Bridge beam for a dispensing robot, 500 a year: it spans 437 mm between two columns and guides and drives the head. Coordinates: u along from the middle, v down from mid-height, z forward from the rails' seat.

- Two rails 15 mm wide, 408 long, at v ±32; M3 every 40 mm.
- Belt motor behind, at u -189.5: 38.1 mm pilot, M4 on a 47.14 mm square. Its face is at z -20 and its shaft 30 mm long.
- Idler at u 191.4, v 2.9: 22 mm across, reaching back to z -16.8, on a block that slides 4 mm either way in a 23.5 mm wide guide. M4 screws lock it at u 191, v ±24.
- Column screws M5 at v ±53.5, z 19 and -15.5; 4 mm dowels at z -9.
- The head's arms come forward at v ±41.5 to ±48.5, past a separate front cover 81 mm high.
- At each end, a block that carries this cover and a buffer for the head: M4 at u ±212.5, v ±35.
- Home sensor from behind, at u -117, v -17.5, darkened by a flag on the head: M3 19 mm apart along u, body 6 mm along u and 13.4 mm along v, reaching forward to z -10.5.
- Also on the back: the anchor of the idler's tension screw, M4 at u 167, v ±24; posts for the tray that closes the back, M4 at u ±130, v ±44; the cable chain's socket, M3 at u 79, v 25.5 and 46.5.

The loaded head weighs 9.6 kg, and its tool hangs 124 mm ahead of the seat.

Rails, belt and arms all run the full length, so one section can serve them all. The beam is a 6063 extrusion, 116 mm high and 48.5 mm deep, cut to 437 mm, then milled and anodised.

A 40 mm trough between the rails holds the belt, with a 4 mm floor that takes the motor's pilot and the idler's window. On each side is a hollow rib. Its 8 mm inner wall takes the M4 screws of motor and idler, and 6 mm or more over the void takes the rails' M3. The rails bear on milled shoulders 1 mm deep.

The front is open 99 mm high. With the 81 mm cover in it, two 9 mm slots remain, 1 mm clear on each side of the arms. The lips beside them are 8.5 mm thick, for the columns' front M5 threads.

Counting only 4.5 mm of the top and bottom walls, 94 N at mid-span bends the beam 0.002 mm. The open front makes twist under the forward load the weaker point, and that is to be tested.

The model, in FreeCAD:

```python
"""Beam."""

import math
import FreeCAD as App
import Part
from FreeCAD import Vector

WIDTH = 485
TRAVEL = 300
COLUMN_T = 24
BEAM_H = 116
BEAM_FRONT = 2
BEAM_MOUTH = 99
BEAM_BOLT_YS = (11.5, 46)
BEAM_BOLT_SPAN = 107
BEAM_DOWEL_Y, HARNESS_V = 39.5, 36  # the cables leave the column this far under the beam's middle
Y_COVER_T = 3
SPAN = WIDTH - 2 * COLUMN_T
RAIL_W = 15
RAIL_PITCH = 40
BLOCK_TOP = 16
RAIL_L = 408
RAIL_SPAN = 64
SHOULDER, SEAT_W = 1, 16
CARRIAGE_T = 8
TROUGH_W, FLOOR, BACK = 40, -16, -20
MOTOR_HOLES = 47.14
PILOT_D = 38.1
MOTOR_U = -189.5
BELT_PITCH = 3
BELT_TIP = 1.53
BELT_TEETH = 273
PULLEY_TEETH = 16
IDLER_D = 18
ANCHOR_US = (163, 171)
TENSIONER_US = (176, 206)
LOCK_SPAN = 48
TAKE_UP = 4
IDLER_WINDOW = 23.5
FLAG_V = -17.5
SENSOR_U, SENSOR_HOLES = -117, 19  # the flag keeps the sensor dark to the end of the buffer's stroke
PULLEY_R = PULLEY_TEETH * BELT_PITCH / math.tau
IDLER_R = IDLER_D / 2 + BELT_TIP
IDLER_V = IDLER_R - PULLEY_R  # this keeps the clamped run parallel to the rails
Y_SEAT = BEAM_FRONT + Y_COVER_T + 1.5 + CARRIAGE_T + BLOCK_TOP
POLES = {"Bridge": 16, "Table": 8, "Front": 20, "Chain": 8}
CHAIN_SOCKET_U = 70
POLE_PITCH = 3
SOCKET_L = 18
SOCKET_EAR = 3.5
PITCH = {3: 0.5, 4: 0.7, 5: 0.8, 6: 1}
DOWEL_DEEP = 6
DOWEL_TIGHT = 3.98
UP = Vector(0, 0, 1)
DOWN = Vector(0, 0, -1)
BOTH = (-1, 1)


def pilot(m, depth):
    """Diameter and depth of the drilled hole under a thread."""
    return m - PITCH[m], depth + 2.5 * PITCH[m]


def tapped(at, out, m, depth, blind=False):
    """Like holes: their mouths, the way out of them, and the diameters and depths of their bores."""
    return at, out, [(m, depth), pilot(m, depth)] if blind else [(m, depth)]


def pressed(at, out, depth=DOWEL_DEEP):
    return at, out, [(DOWEL_TIGHT, depth)]


def grid(xs, ys, z):
    return [(x, y, z) for x in xs for y in ys]


def pair(span, middle=0):
    return middle - span / 2, middle + span / 2


def drill(part, groups):
    """Cuts groups of holes into the part."""
    for at, out, bores in groups.values():
        for d, depth in bores:
            part = part.cut([Part.makeCylinder(d / 2, depth, Vector(*p), out * -1) for p in at])
    return part


def block(xs, ys, zs):
    """A box between two values on each axis."""
    return Part.makeBox(abs(xs[1] - xs[0]), abs(ys[1] - ys[0]), abs(zs[1] - zs[0]),
                        Vector(min(xs), min(ys), min(zs)))


def lead_in(point, out, d, size=0.5):
    """The chamfer at the mouth of a bore."""
    return Part.makeCone(d / 2 + size, d / 2, size, point, out * -1)


def symmetric(half):
    """A whole outline from its right half."""
    return [*half, *[(-x, y) for x, y in reversed(half)]]


def belt_centres():
    """The distance from pulley to idler at which the belt has its number of teeth."""
    c = TRAVEL
    for _ in range(5):
        tilt = 2 * math.atan(IDLER_V / c)
        c = (BELT_TEETH * BELT_PITCH - PULLEY_R * (math.pi - tilt) - IDLER_R * (math.pi + tilt)) / 2
    return c


IDLER_U = MOTOR_U + belt_centres()


def around(middle, size, z):
    return grid(pair(size[0], middle[0]), pair(size[1], middle[1]), z)


def socket_width(name):
    return POLES[name] // 2 * POLE_PITCH + 2


def socket_ears(name, x=0, y=0):
    """The screws of a harness socket whose mouth is at that point."""
    return grid(pair(socket_width(name) + 2 * SOCKET_EAR, x), [y + SOCKET_L / 2], 0)


def rail_holes(length):
    count = length // RAIL_PITCH
    return [(k - (count - 1) / 2) * RAIL_PITCH for k in range(count)]


RAIL_US = rail_holes(RAIL_L)
RIB_IN, RIB_TOP = TROUGH_W / 2 + 8, -6
SEAT_VS = ((RAIL_SPAN - RAIL_W) / 2, (RAIL_SPAN - RAIL_W) / 2 + SEAT_W)
ANCHOR_U, LOCK_U, LOCK_VS = sum(ANCHOR_US) / 2, sum(TENSIONER_US) / 2, pair(LOCK_SPAN)
PILOT_BORE, SENSOR_WINDOW, SENSOR_POCKET = PILOT_D + 0.1, (9, 15), 10.5
AXIS_HOLES = {
    "rails": tapped(grid(RAIL_US, pair(RAIL_SPAN), 0), UP, 3, -RIB_TOP),
    "motor": tapped(around((MOTOR_U, 0), (MOTOR_HOLES, MOTOR_HOLES), BACK), DOWN, 4, 9, blind=True),
    "sensor": tapped(grid(pair(SENSOR_HOLES, SENSOR_U), [FLAG_V], BACK), DOWN, 3, FLOOR - BACK),
    "anchor and lock screws": tapped(grid([ANCHOR_U, LOCK_U], LOCK_VS, BACK), DOWN, 4, 9.5, blind=True),
}


def rib_voids(outer):
    return [[(side * v, w) for v, w in ((RIB_IN, FLOOR), (outer, FLOOR), (outer, RIB_TOP), (RIB_IN, RIB_TOP))] for side in BOTH]


def extruded(section, span):
    """A length of profile along x."""
    points = [Vector(span[0], y, z) for y, z in section]
    face = Part.Face(Part.makePolygon([*points, points[0]]))
    return face.extrude(Vector(span[1] - span[0], 0, 0))


def idler_slot():
    """The idler's window, long enough for the belt's take-up."""
    r = IDLER_WINDOW / 2
    left, right = pair(2 * TAKE_UP, IDLER_U)
    low, high = IDLER_V - r, IDLER_V + r
    wire = Part.Wire([
        Part.LineSegment(Vector(left, low, BACK), Vector(right, low, BACK)).toShape(),
        Part.Arc(Vector(right, low, BACK), Vector(right + r, IDLER_V, BACK), Vector(right, high, BACK)).toShape(),
        Part.LineSegment(Vector(right, high, BACK), Vector(left, high, BACK)).toShape(),
        Part.Arc(Vector(left, high, BACK), Vector(left - r, IDLER_V, BACK), Vector(left, low, BACK)).toShape(),
    ])
    return Part.Face(wire).extrude(Vector(0, 0, FLOOR - BACK))


def axis_cuts(part):
    """Rail seats, the motor's pilot bore, and the windows of idler and sensor."""
    for side in BOTH:
        part = part.cut(block(pair(2 * SPAN), [side * v for v in SEAT_VS], (0, SHOULDER)))
    motor = Vector(MOTOR_U, 0, BACK)
    part = part.cut(Part.makeCylinder(PILOT_BORE / 2, FLOOR - BACK, motor))
    part = part.cut(idler_slot())
    pocket = block(pair(SENSOR_WINDOW[0], SENSOR_U), pair(SENSOR_WINDOW[1], FLAG_V), (BACK, BACK + SENSOR_POCKET))
    pocket = pocket.makeFillet(2.2, [e for e in pocket.Edges if e.BoundBox.ZLength > 1])
    part = part.cut(pocket)
    return part.cut(lead_in(motor, DOWN, PILOT_BORE))


COVER_BLOCK_T, COVER_BLOCK_SCREW_SPAN = 12, 70
COVER_BLOCK_U = (SPAN - COVER_BLOCK_T) / 2
BEAM_LIP = Y_SEAT - BEAM_FRONT
BEAM_SECTION = symmetric([
    (TROUGH_W / 2, FLOOR), (TROUGH_W / 2, SHOULDER), (BEAM_H / 2 - 4.5, SHOULDER), (BEAM_H / 2 - 4.5, BEAM_LIP - 18), (BEAM_MOUTH / 2, BEAM_LIP - 14),
    (BEAM_MOUTH / 2, BEAM_LIP), (BEAM_H / 2 - 0.5, BEAM_LIP), (BEAM_H / 2, BEAM_LIP - 0.5), (BEAM_H / 2, BACK)])
BEAM_VOIDS = rib_voids(BEAM_MOUTH / 2)
TRAY_POSTS = grid(pair(260), pair(88), BACK)
BEAM_HOLES = {
    **AXIS_HOLES,
    "cover blocks": tapped(grid(pair(2 * COVER_BLOCK_U), pair(COVER_BLOCK_SCREW_SPAN), 0), UP, 4, -RIB_TOP),
    "tray posts": tapped(TRAY_POSTS, DOWN, 4, FLOOR - BACK),
    **{name: tapped([(side * SPAN / 2, v, Y_SEAT - y) for v in pair(BEAM_BOLT_SPAN) for y in BEAM_BOLT_YS], Vector(side, 0, 0), 5, 16, blind=True)
       for side, name in ((1, "left column"), (-1, "right column"))},
    **{name: pressed(grid([side * SPAN / 2], pair(BEAM_BOLT_SPAN), Y_SEAT - BEAM_DOWEL_Y), Vector(side, 0, 0))  # reamed to the drill's point
       for side, name in ((1, "left dowels"), (-1, "right dowels"))},
    "chain socket": tapped([(CHAIN_SOCKET_U + u, v, BACK) for v, u, _ in socket_ears("Chain", HARNESS_V)], DOWN, 3, 6, blind=True),
}

beam = extruded(BEAM_SECTION, pair(SPAN))
for void in BEAM_VOIDS:
    beam = beam.cut(extruded(void, pair(SPAN)))
beam = axis_cuts(beam)
beam = drill(beam, BEAM_HOLES)

result = beam.removeSplitter()
Part.show(result)
```
